- Drives a lead screw from a motor's gear, and passes the screw's end thrust to its bearing.
- Datum: face of the end plate, z along the screw, in mm.
- Screw: 5 mm journal with a flat 0.5 deep; its thread begins at z 10 and forms a shoulder.
- Bearing: 5 x 13 x 4, flush with the plate. Only its inner ring, 7.5 across, may be touched.
- Mating gear: 40 teeth, module 0.8, 20°, 24 away, teeth from z 1 to z 5.
- Step-up: the screw turns twice as fast as the motor.
- Load at the motor's peak: 0.113 N m, and 160 N of thrust. Up to 1,050 rpm, greased.
- Two in each robot, 800 a year.

A 2:1 step-up from 40 teeth gives 20 teeth, with a pitch diameter of 16 mm, which fits the 24 mm centres. At the peak the tooth force is 0.113/0.008 = 14 N, so teeth 4 mm wide are ample. I make it of 303 stainless steel, because each tooth here meets its partner twice as often as on the gear.

The pinion fills the whole 10 mm between bearing and thread, and so carries the thrust without a separate collar. Its nose is 7.4 mm across and touches only the inner ring, with 160 N on 23 mm², or 7 MPa. The nose is 1 mm long, which keeps the 17.6 mm teeth off the plate.

A 12 mm hub, 5 mm long, holds an M3 set screw on the journal's flat. The blank is turned and reamed, then hobbed. The hub and nose are smaller than the tooth roots, so the hob runs out freely.

CAD program (FreeCAD, mm):

```python
"""Pinion, upside down to the brief: z = 0 here is the hub's end at the screw's thread (the brief's z 10), and the nose meets the bearing at z = 10."""

import FreeCAD as App
import Part
from FreeCAD import Vector
from math import acos, cos, degrees, pi, radians, sin, tan

JOURNAL_D = 5
MODULE = 0.8
PINION_TEETH = 20
GEAR_W = 4
GEAR_HUB = (12, 5)
GEAR_NOSE = (7.4, 1)
BACKLASH = 0.08
X = Vector(1, 0, 0)
Z = Vector(0, 0, 1)


def polar(r, angle):
    return Vector(r * cos(radians(angle)), r * sin(radians(angle)), 0)


def gear_face(teeth):
    """Involute teeth of 20 degrees, one on the x axis."""
    pitch = MODULE * teeth / 2
    base, root, tip = pitch * cos(radians(20)), pitch - 1.25 * MODULE, pitch + MODULE
    involute = lambda r: tan(acos(min(base / r, 1))) - acos(min(base / r, 1))
    half = lambda r: degrees((pi * MODULE - 2 * BACKLASH) / (4 * pitch) + involute(pitch) - involute(r))
    low = max(base, root)
    edges = []
    for k in range(teeth):
        at = lambda r, s, k=k: polar(r, 360 * k / teeth + s * half(r))
        if low > root:
            edges.append(Part.LineSegment(at(root, -1), at(low, -1)).toShape())
        edges.append(Part.Arc(at(low, -1), at(pitch, -1), at(tip, -1)).toShape())
        edges.append(Part.LineSegment(at(tip, -1), at(tip, 1)).toShape())
        edges.append(Part.Arc(at(tip, 1), at(pitch, 1), at(low, 1)).toShape())
        if low > root:
            edges.append(Part.LineSegment(at(low, 1), at(root, 1)).toShape())
        edges.append(Part.LineSegment(at(root, 1), at(root, -1, k + 1)).toShape())
    return Part.Face(Part.Wire(edges))


teeth = PINION_TEETH
nose = GEAR_NOSE[1]

hub, length = GEAR_HUB
wheel = Part.makeCylinder(hub / 2, length)
gear = gear_face(teeth).translated(Z * length).extrude(Z * GEAR_W)
tip = Part.makeCylinder(GEAR_NOSE[0] / 2, nose, Z * (length + GEAR_W))
wheel = wheel.fuse(gear).fuse(tip).removeSplitter()

# reamed bore; mouth is the diameter of a 90 degree countersink
mouth = JOURNAL_D + 0.6
wheel = wheel.cut(Part.makeCylinder(JOURNAL_D / 2, length + GEAR_W + nose))
wheel = wheel.cut(Part.makeCone(mouth / 2, JOURNAL_D / 2, (mouth - JOURNAL_D) / 2))

# tapped hole, from the hub's side into the bore
wheel = wheel.cut(Part.makeCylinder(3 / 2, hub / 2, Vector(1.8, 0, length / 2), X))

result = wheel
Part.show(result)
```
